Right-hand crank for a children's unicycle, 20,000 a year. It joins the axle to the pedal, 105 mm away, and works in both directions.

Datum: the crank's inner face on the axle's centreline, outward positive.
- Axle: square taper, 13.7 mm across at the datum, 2 degrees a face, ending at 14.5 mm. An M10 stud runs on to 26.5 mm. The nut has a 19 mm flange and must be able to draw the crank 3 mm further.
- Pedal: right-hand 1/2 inch x 20 thread, 14 mm long, with a plain neck just behind a 17.5 mm collar.
- Dust cap: 24 mm flange; its hooks pass a 21 mm bore and catch 8 mm below the outer face.
- Shops pull cranks with an M22 x 1 extractor.
- The fork leg's outer face is at -8 mm; ankles need room beside it.

Load: 600 N, up to 93 mm outside the arm's middle. The face must show which way the pedal tightens. Wet use, frequent knocks.

A forging gives a tough arm with thick ends and little machining, and 20,000 a year pays for the dies. The steel is C45, chromed against rain and scuffs.

The head is 30 mm deep, but the arm is only 10 mm thick and lies at the outer face, 28 mm clear of the fork leg. Beside the head it is about 20 mm wide: bending of 80 MPa and twist of 113 MPa combine to about 210 MPa. Near the eye it narrows to about 18 mm: bending falls to 17 MPa but twist rises to 129 MPa, and together they make about 225 MPa, the arm's highest. Sides have 4 to 5 degrees of draft from one flat parting in the middle of the arm.

The nut seats at 17.5 mm, 3 mm beyond the taper's end, which leaves the travel asked for. Above it come the M22 x 1 extractor thread and a groove for the cap's hooks.

The pedal eye is 15 mm thick. Its mouth is opened to 13 mm for 2 mm, so the pedal's plain neck enters and the collar seats on an 18 mm spot face. That leaves 12 mm of thread. A shallow arrow curved round the eye shows the tightening direction.

The part in CadQuery (millimetres):

```python
"""Right crank. Its arrow shows which way the pedal tightens and, with the crank down, points the way of riding."""

from math import cos, radians, sin, tan
import cadquery as cq

SQUARE = 12.7
TAPER = 2
TAPER_TIP_Y = 71.5
CRANK_Y, CRANK_LENGTH = 57, 105
CRANK_HIGH, ARM_T, EYE_T = 30, 10, 15
HEAD_D, EYE_D, ARM_W, FORGE_DRAFT = 33, 23, 20, 5
CRANK_PARTING = CRANK_HIGH - ARM_T / 2
NUT_SEAT = 17.5
EXTRACTOR_D, EXTRACTOR_PITCH, EXTRACTOR_DEEP = 22, 1, 7  # M22 x 1 for a crank extractor
CREST_D, CAP_GROOVE_D, CAP_GROOVE_W = EXTRACTOR_D - EXTRACTOR_PITCH, 23.4, 3  # the thread's crests; the groove
PEDAL_THREAD = 12.7
SPOT_D = 18
PEDAL_SEAT = CRANK_HIGH - 1
MOUTH_DEEP = 2  # the pedal hole's mouth clears the plain neck behind the spindle's rolled thread, so that its collar seats
SOCKET_PILOT = 13
ARROW_R, ARROW_ARC, ARROW_BARB, ARROW_W, ARROW_DEEP = 27, 18, 2.5, 1, 0.3  # an arc about the pedal's eye
CATCH_DEEP = 8


def turned(outline):
    """A body of revolution about z from (radius, z) corners."""
    return cq.Workplane("XZ").polyline(outline).close().revolve(360, (0, 0, 0), (0, 1, 0))


def square_half(y):
    """Half the width of the square taper at y, measured from the wheel's middle; the crank's inner face lies at CRANK_Y."""
    return SQUARE / 2 + (TAPER_TIP_Y - y) * tan(radians(TAPER))


def bore(x, diameter, bottom, top):
    """A round cutter about the vertical axis at x."""
    return cq.Workplane("XY", origin=(x, 0, bottom)).circle(diameter / 2).extrude(top - bottom)


def crank_forging():
    outline = (
        cq.Sketch()
        .circle(HEAD_D / 2)
        .polygon([
            (0, -ARM_W / 2 - 1),
            (CRANK_LENGTH, 1 - ARM_W / 2),
            (CRANK_LENGTH, ARM_W / 2 - 1),
            (0, ARM_W / 2 + 1),
            (0, -ARM_W / 2 - 1),
        ])
        .push([(CRANK_LENGTH, 0)])
        .circle(EYE_D / 2)
        .reset()
        .clean()
        .vertices(cq.selectors.BoxSelector((5, -HEAD_D, -1), (CRANK_LENGTH - 1, HEAD_D, 1)))
        .fillet(40)
        .reset()
    )
    half = (
        cq.Workplane("XY", origin=(0, 0, CRANK_PARTING))
        .placeSketch(outline)
        .extrude(ARM_T / 2, taper=FORGE_DRAFT)
        .faces(">Z")
        .edges()
        .fillet(2)
    )
    head = turned([(0, 0), (HEAD_D / 2 - 4.2, 0), (HEAD_D / 2 - 2.7, 1.5), (HEAD_D / 2 - 1.1, CRANK_PARTING), (0, CRANK_PARTING)])
    r, high = EYE_D / 2, EYE_T - ARM_T / 2
    eye = turned([(0, 0), (r - 2.4, 0), (r - 1.6, 0.8), (r - 0.9, high), (0, high)])
    return (
        half.union(half.mirror("XY", (0, 0, CRANK_PARTING)))
        .union(head)
        .union(eye.translate((CRANK_LENGTH, 0, CRANK_HIGH - EYE_T)))
    )


def about_eye(radius, angle):
    """The point at a radius and an angle about the pedal's eye."""
    return CRANK_LENGTH + radius * cos(radians(angle)), radius * sin(radians(angle))


hand = 1  # 1 on the right crank and -1 on the left

socket = cq.Workplane("XY").rect(2 * square_half(CRANK_Y), 2 * square_half(CRANK_Y)).extrude(NUT_SEAT, taper=TAPER)
crank = (
    crank_forging()
    .cut(socket)
    .cut(bore(0, SOCKET_PILOT, 0, CRANK_HIGH))
    .cut(bore(0, CREST_D, NUT_SEAT, CRANK_HIGH))
    # the thread stops short of the groove, and the dust cap hooks behind the land between
    .cut(bore(0, EXTRACTOR_D, CRANK_HIGH - EXTRACTOR_DEEP, CRANK_HIGH))
    .cut(bore(0, CAP_GROOVE_D, CRANK_HIGH - CATCH_DEEP - CAP_GROOVE_W, CRANK_HIGH - CATCH_DEEP))
    .cut(bore(CRANK_LENGTH, PEDAL_THREAD, 0, CRANK_HIGH))
    .cut(bore(CRANK_LENGTH, SPOT_D, PEDAL_SEAT, CRANK_HIGH))
    .cut(bore(CRANK_LENGTH, SOCKET_PILOT, PEDAL_SEAT - MOUTH_DEEP, PEDAL_SEAT))
)

# the arrow: a curved shaft with round ends, and two barbs from its tip
tail, tip = (180 + way * hand * ARROW_ARC / 2 for way in (1, -1))
outer, inner = ARROW_R + ARROW_W / 2, ARROW_R - ARROW_W / 2
shaft = (
    cq.Workplane("XY", origin=(0, 0, CRANK_HIGH))
    .moveTo(*about_eye(outer, tail))
    .threePointArc(about_eye(outer, 180), about_eye(outer, tip))
    .tangentArcPoint(about_eye(inner, tip), relative=False)
    .threePointArc(about_eye(inner, 180), about_eye(inner, tail))
    .tangentArcPoint(about_eye(outer, tail), relative=False)
    .close()
    .extrude(-ARROW_DEEP)
)
crank = crank.cut(shaft)
tip_x, tip_y = about_eye(ARROW_R, tip)
for a in (-35, 35):
    angle = tip + hand * 90 + a
    middle = (
        tip_x + ARROW_BARB / 2 * cos(radians(angle)),
        tip_y + ARROW_BARB / 2 * sin(radians(angle)),
        CRANK_HIGH,
    )
    barb = cq.Workplane("XY", origin=middle).slot2D(ARROW_BARB + ARROW_W, ARROW_W, angle).extrude(-ARROW_DEEP)
    crank = crank.cut(barb)

result = crank
```
